- Base of a robotic hand's drive housing, on which all drives stand. Datum: hand axis, x toward the fixed finger. The fitted depth is 6 mm.
- Below: the palm, with M4 screws at (23, ±23.5), (-22, 0) and 3 mm dowels at (8, ±23.5).
- Fixed finger's drive: 17 mm spigot at (24.5, 0), M3 screws 10 mm either side in x and 13 in y. Lifts with 570 N, 5.8 mm outward of the spigot's middle.
- Two swivelling fingers at (-22, ±34). Each must go in and out complete; it is 34 mm across below the plate, 67 mm above, and its bearing housing between is 29.94 mm wide, held by M3 screws from below, 38.5 mm outward of the swivel axis and 20 either side.
- Two motor brackets with 9 mm legs, centred at (39.56, ±46.35); these set gear distances. M3 screws 5 mm either side in y. Their pinions' 10 mm hubs, at (21.06, ±46.35), reach 1.5 mm below the plate's top.
- Four posts with 7 mm spigots at radius 83, at 0, 70, 180 and 290°, align a lid; each is held by an M4 screw from below. Two board stands: radius 74, ±36°, with M3 screws from below, 10 mm either side.
- A housing of 180.8 mm bore surrounds it.
- Ten a year; indoors.

The swivelling fingers are wider than their bearing housing both above and below, so a closed hole would force the fitter to take each one apart. I cut two slots, 30 mm wide, from the swivel axes out to the rim. A finished finger with its drive slides in sideways and is screwed down.

What is left is a 180 mm disc, 6 mm thick, in 6061. Ten a year are milled from plate in two set-ups and anodised.

Positions matter more than strength. The bracket slots, 9.03 mm wide and 1.5 mm deep, are held to 0.015 mm either way because they set the gears' distance. The 30 mm slots place the other gear of each pair and leave the bearing housing 0.03 mm a side, so their width needs the same limits. Post seats of 7.05 mm, 2 mm deep, put the lid in line. The lift of 570 N acts 5.8 mm outward of the middle of four M3 threads through the full thickness. The outer two take 285 x (1 + 5.8 / 10) / 2 = 225 N each and the inner two 60 N, which is little for an M3. Pockets 4 mm deep take out weight between the fixings.

The model, in FreeCAD:

```python
"""Floor plate. The disc on the palm. Each swivel module slides into one of its slots, complete with its finger.
Heights count from the palm's underside, 29 mm below this plate."""

import math
import FreeCAD as App
import Part
from FreeCAD import Vector

LEAD = 0.3  # lead-in chamfer of the bore for the fixed drive's spigot
RUN = 0.03
SLIP = 0.02
CLEARANCE = {2: 2.2, 2.5: 2.7, 3: 3.4, 4: 4.5, 6: 6.6}
WIDE_CORNER = 2.6
SUNK_HEAD = 2.24  # ISO 10642 head, in diameters
PALM_HEIGHT = 29
SWIVEL_X, SWIVEL_Y, FIXED_X = -22, 34, 24.5
PALM_SCREWS = [(23, -23.5), (23, 23.5), (-22, 0)]
PALM_DOWELS = [(8, -23.5), (8, 23.5)]
DOWEL_D = 3
BODY_D = 180
PLATE = 6
FLOOR_TOP = PALM_HEIGHT + PLATE
POST_RADIUS = 83
POST_ANGLES = (0, 70, 180, 290)
POST_SEAT = (7.05, 2)
NECK_D = 17
SWIVEL_ANGLE = math.degrees(math.atan2(SWIVEL_Y, SWIVEL_X))
SLOT_WIDTH = 30
CARRIER_SCREWS = [(38.5, -20), (38.5, 20)]
FLOOR_POCKETS, PLATE_POCKET_DEPTH = [(56, 40, 172, 188), (60, 30, -10, 10), (60, 30, 76, 82), (60, 30, -82, -76)], 4
STAND_RADIUS = 74
STAND_ANGLE = 36
STAND_SCREWS = [(0, -10), (0, 10)]
FOOT_SCREWS = [(x, y) for x in (-10, 10) for y in (-13, 13)]
SWIVEL_STAGE = (0.8, 30, 82)
SWIVEL_MOTOR_ANGLE = -16
SWIVEL_HUB_ROOM = 12
MOUNT_WIDTH, MOUNT_LEG, MOUNT_SCREWS, MOUNT_SINK = 19, (14, 23), [(18.5, -5), (18.5, 5)], 1.5
UP = Vector(0, 0, 1)
DOWN = Vector(0, 0, -1)


def polar(radius, angle, about=(0, 0)):
    return about[0] + radius * math.cos(math.radians(angle)), about[1] + radius * math.sin(math.radians(angle))


def centres(stage):
    return stage[0] * (stage[1] + stage[2]) / 2


def span(pair):
    return pair[1] - pair[0]


def middle(pair):
    return (pair[0] + pair[1]) / 2


def placement(at, angle):
    return App.Placement(Vector(at[0], at[1], 0), App.Rotation(UP, angle))


def placed(place, at):
    point = place.multVec(Vector(at[0], at[1], 0))
    return point.x, point.y


POSTS = [polar(POST_RADIUS, angle) for angle in POST_ANGLES]
SWIVEL_AXES = [(SWIVEL_X, -SWIVEL_Y), (SWIVEL_X, SWIVEL_Y)]
SWIVEL_MOTORS = [polar(centres(SWIVEL_STAGE), way * SWIVEL_MOTOR_ANGLE, axis) for way, axis in zip((1, -1), SWIVEL_AXES)]
SLOTS = [placement(axis, way * SWIVEL_ANGLE) for way, axis in zip((-1, 1), SWIVEL_AXES)]
STANDS = [placement(polar(STAND_RADIUS, way * STAND_ANGLE), way * STAND_ANGLE) for way in (-1, 1)]
FLOOR_CARRIER_SCREWS = [placed(slot, at) for slot in SLOTS for at in CARRIER_SCREWS]
FLOOR_STAND_SCREWS = [placed(stand, at) for stand in STANDS for at in STAND_SCREWS]
FLOOR_FOOT_SCREWS = [(FIXED_X + x, y) for x, y in FOOT_SCREWS]
FLOOR_MOUNT_SCREWS = [(mx + x, my + y) for mx, my in SWIVEL_MOTORS for x, y in MOUNT_SCREWS]
MOUNT_SEATS = [(x + middle(MOUNT_LEG), y) for x, y in SWIVEL_MOTORS]


def on_top(points, z):
    return [(Vector(x, y, z), DOWN) for x, y in points]


def underneath(points, z):
    return [(Vector(x, y, z), UP) for x, y in points]


def holes(places, d, depth, lead=0.0):
    tools = []
    for point, way in places:
        tool = Part.makeCylinder(d / 2, depth, point, way)
        if lead:
            tool = tool.fuse(Part.makeCone(d / 2 + lead, d / 2, lead, point, way))
        tools.append(tool)
    return tools


def sunk_holes(places, d, depth):
    return holes(places, CLEARANCE[d], depth, (SUNK_HEAD * d - CLEARANCE[d]) / 2)


def arc_pockets(z, way, pockets):
    tools = []
    for radius, width, first, last in pockets:
        inner, outer, half = radius - width / 2, radius + width / 2, (first + last) / 2
        points = [
            polar(outer, first),
            polar(outer, half),
            polar(outer, last),
            polar(width / 2, last + 90, polar(radius, last)),
            polar(inner, last),
            polar(inner, half),
            polar(inner, first),
            polar(width / 2, first - 90, polar(radius, first)),
        ]
        p = [Vector(x, y, z) for x, y in points]
        p.append(p[0])
        outline = Part.Wire([Part.Arc(p[i], p[i + 1], p[i + 2]).toShape() for i in (0, 2, 4, 6)])
        tools.append(Part.Face(outline).extrude(Vector(0, 0, way * PLATE_POCKET_DEPTH)))
    return tools


def swivel_slot(slot):
    length, side, z = BODY_D / 2, SLOT_WIDTH / 2, PALM_HEIGHT
    a, b = Vector(0, -side, z), Vector(length, -side, z)
    c, d = Vector(length, side, z), Vector(0, side, z)
    outline = Part.Wire([
        Part.LineSegment(a, b).toShape(),
        Part.LineSegment(b, c).toShape(),
        Part.LineSegment(c, d).toShape(),
        Part.Arc(d, Vector(-side, 0, z), a).toShape(),
    ])
    return Part.Face(outline).extrude(Vector(0, 0, PLATE)).transformed(slot.toMatrix())


def mount_seat(x, y):
    length, width = span(MOUNT_LEG) + RUN, MOUNT_WIDTH + 2 * WIDE_CORNER
    seat = Part.makeBox(length, width, MOUNT_SINK, Vector(x - length / 2, y - width / 2, FLOOR_TOP - MOUNT_SINK))
    return seat.makeFillet(WIDE_CORNER, [e for e in seat.Edges if e.BoundBox.ZLength > MOUNT_SINK / 2])


plate = Part.makeCylinder(BODY_D / 2, PLATE, Vector(0, 0, PALM_HEIGHT))
plate = plate.cut([swivel_slot(slot) for slot in SLOTS])
plate = plate.cut(arc_pockets(FLOOR_TOP, -1, FLOOR_POCKETS))
plate = plate.cut([mount_seat(x, y) for x, y in MOUNT_SEATS])
plate = plate.cut(holes(on_top(SWIVEL_MOTORS, FLOOR_TOP), SWIVEL_HUB_ROOM, PLATE_POCKET_DEPTH))
plate = plate.cut(holes(on_top(POSTS, FLOOR_TOP), *POST_SEAT))
plate = plate.cut(holes(on_top([(FIXED_X, 0)], FLOOR_TOP), NECK_D + SLIP, PLATE, LEAD))
plate = plate.cut(holes(on_top(PALM_DOWELS, FLOOR_TOP), DOWEL_D + RUN, PLATE))
plate = plate.cut(sunk_holes(on_top(PALM_SCREWS, FLOOR_TOP), 4, PLATE))
plate = plate.cut(holes(on_top(FLOOR_FOOT_SCREWS + FLOOR_MOUNT_SCREWS, FLOOR_TOP), 3, PLATE))
plate = plate.cut(sunk_holes(underneath(POSTS, PALM_HEIGHT), 4, PLATE))
plate = plate.cut(sunk_holes(underneath(FLOOR_CARRIER_SCREWS + FLOOR_STAND_SCREWS, PALM_HEIGHT), 3, PLATE))

result = plate.removeSplitter()
Part.show(result)
```
